A 1.2 kW servo motor hangs shaft down and turns a robot's foot joint through one pair of spur gears and, behind them, a reducer of ratio 32.54. Design the small gear. Depths are from the motor's face.

- Motor shaft: 22 mm, with a 6 mm key; shoulder of 28 mm at depth 8, shaft end at 32, M6 thread in the end.
- Large gear: module 1.5, 92 teeth, 20°, case-hardened, teeth from depth 21 to 33. The axes are 90 mm apart.
- Room: a bore of 50 mm, 42.5 deep, open toward the large gear.
- Peak torque 11.5 N m, both ways; up to 3,560 rpm.
- Little play: it shows at the robot's tool.
- Runs in grease. 1,500 needed yearly.

The centre distance fixes the tooth count: 2 × 90 / 1.5 − 92 = 28. The tip circle is then 45 mm, which fits the 50 mm bore.

At the pitch radius of 21 mm, 11.5 N m is 550 N. Over 12 mm of meshing width that bends the teeth with about 550 / (12 × 1.5 × 0.35) = 87 MPa. Wear matters more than breakage, so I choose 16MnCr5, hobbed and case-hardened to match the large gear. The bore is ground afterwards, to 22.02 mm, because runout there would become uneven play. The teeth are thinned by only 0.05 mm.

The teeth are 14 mm long, 1 mm past the large gear at each end, so small height errors don't shorten the mesh. A hub of 36 mm carries on to the motor's shoulder. The whole piece is 26 mm long and ends 2 mm beyond the shaft, so a washer under a screw in the shaft's end clamps the gear and not the shaft. Between keyway and tooth root there are at least 5.1 mm of steel.

The model, in build123d:

```python
"""Pinion. z = 0 is its toothed end, 34 mm from the motor's face; z runs toward the motor, whose shoulder is at z = 26."""

import math
from typing import NamedTuple
from build123d import *

UP, DOWN, FAR, NEAR, REAR, FRONT = map(Vector, ((0, 0, 1), (0, 0, -1), (0, 1, 0), (0, -1, 0), (1, 0, 0), (-1, 0, 0)))
CLEARANCE = {3: 3.4, 4: 4.5, 5: 5.5, 6: 6.6, 8: 9, 10: 11}
LEAD_IN = 0.5  # chamfer of seats, spigots and shaft ends


class Motor(NamedTuple):
    """A servo motor's frame: shaft along +z from the flange face, plugs toward -y."""
    side: float
    corner: float
    flange: float
    pilot: float
    pilot_high: float
    circle: float
    screw: int
    lengths: tuple  # to the end of stator, brake and encoder
    rotor: float
    collar: tuple  # diameter, length
    shaft: tuple
    key: int
    end_screw: int


class Gear(NamedTuple):
    module: float
    teeth: int
    z0: float
    z1: float


class Turned(NamedTuple):
    """A turned piece: (diameter, z where the step ends) from z0 upward, outside and inside."""
    z0: float
    outside: list
    inside: list


MOTOR_130 = Motor(130, 168, 14, 110, 4, 145, 8, (110, 165, 203), 66, (28, 8), (22, 32), 6, 6)
PINION_TEETH = Gear(1.5, 28, 0, 14)
BACKLASH = 0.05
PINION = Turned(0, [(45, 14), (36, 26)], [(22.02, 26)])


def corners(points):
    """A polygon's corners (x, y, radius) as (start, middle, end) of their arcs; the three coincide where it is sharp."""
    out = []
    for before, here, after in zip([points[-1], *points], points, [*points[1:], points[0]]):
        p = Vector(*here[:2])
        u, v = (Vector(*before[:2]) - p).normalized(), (Vector(*after[:2]) - p).normalized()
        radius, half = here[2] if len(here) > 2 else 0, math.radians(u.get_angle(v)) / 2
        run = radius / math.tan(half)
        out.append((p + u * run, p + (u + v).normalized() * (radius / math.sin(half) - radius), p + v * run) if radius else (p, p, p))
    return out


def sketch(points, on=Plane.XY):
    """A face from corners (x, y) or (x, y, radius)."""
    arcs, edges = corners(points), []
    for (a, m, b), (c, _, _) in zip(arcs, [*arcs[1:], arcs[0]]):
        if (a - b).length > 1e-6:
            edges.append(Edge.make_three_point_arc(a, m, b))
        if (b - c).length > 1e-6:
            edges.append(Edge.make_line(b, c))
    return on * Face(Wire(edges))


def at_z(z):
    return Plane.XY.offset(z)


def block(x0, x1, y0, y1, z0, z1):
    return Solid.make_box(x1 - x0, y1 - y0, z1 - z0, Plane((x0, y0, z0)))


def remove(*solids):
    add(list(solids), mode=Mode.SUBTRACT)


def contour(z0, steps, inner=False, edge=LEAD_IN):
    """Points (radius, z) along stepped diameters, with every outer corner chamfered but those of a screw's hole."""
    out, side = [], -1 if inner else 1
    for k, (d, z1) in enumerate(steps):
        r, start = d / 2, steps[k - 1][1] if k else z0
        for z, way, other in ((start, 1, steps[k - 1][0] if k else None), (z1, -1, steps[k + 1][0] if k + 1 < len(steps) else None)):
            size = min(edge, (z1 - start) / 5, abs(d - other) / 4 if other else edge)
            proud = (other is None or (d - other) * side > 0) and not (inner and d in CLEARANCE.values())
            out += [(r - side * size, z), (r, z + way * size)][::way] if proud else [(r, z)]
    return out


def half_section(piece):
    inside = contour(piece.z0, piece.inside, True) or [(0, piece.z0), (0, piece.outside[-1][1])]
    return sketch(contour(piece.z0, piece.outside) + inside[::-1], Plane.XZ)


def flank(module, teeth, backlash=BACKLASH):
    """Radius and half angle along one flank of a 20 degree involute tooth: root, base, middle, tip."""
    pitch, pressure = module * teeth / 2, math.radians(20)
    base, root, tip = pitch * math.cos(pressure), pitch - 1.25 * module, pitch + module
    involute = lambda a: math.tan(a) - a
    half = lambda r: (math.pi * module / 2 - backlash) / (2 * pitch) + involute(pressure) - involute(math.acos(min(base / r, 1)))
    start = max(base, root + 0.25 * module)
    return [(r, half(r)) for r in (root, start, (start + tip) / 2, tip)]


def toothed(gear, z, backlash=BACKLASH, room=0):
    """A gear's outline with a tooth on +x; room lifts tip and root, and is 0 for this gear."""
    side, edges = flank(gear.module, gear.teeth, backlash), []
    side = [(side[0][0] + room, side[0][1]), side[1], side[2], (side[3][0] + room, side[3][1])]
    step = 2 * math.pi / gear.teeth
    for k in range(gear.teeth):
        spot = lambda r, a: Vector(r * math.cos(k * step + a), r * math.sin(k * step + a), z)
        rise, fall = [spot(r, -a) for r, a in side], [spot(r, a) for r, a in side[::-1]]
        edges += [Edge.make_line(*rise[:2]), Edge.make_three_point_arc(*rise[1:]), Edge.make_three_point_arc(rise[3], spot(side[3][0], 0), fall[0]), Edge.make_three_point_arc(*fall[:3]),
                  Edge.make_line(*fall[2:]), Edge.make_line(fall[3], spot(side[0][0], step - side[0][1]))]
    return Wire(edges)


def hob(gear):
    rim = Wire.make_circle(gear.module * (gear.teeth / 2 + 2), at_z(gear.z0))
    extrude(Face(rim, [toothed(gear, gear.z0, room=0)]), gear.z1 - gear.z0, dir=UP, mode=Mode.SUBTRACT)


def keyway_reach(bore, key):
    return round(bore / 2 + {2: 1, 4: 1.8, 6: 2.8}[key], 1)  # DIN 6885


def keyway(bore, key, z0, z1):
    remove(block(0, keyway_reach(bore, key), -key / 2 - 0.01, key / 2 + 0.01, z0, z1))


with BuildPart() as part:
    revolve(half_section(PINION), Axis.Z)
    hob(PINION_TEETH)
    keyway(MOTOR_130.shaft[0], MOTOR_130.key, 0, PINION.outside[-1][1])

result = part.part
```
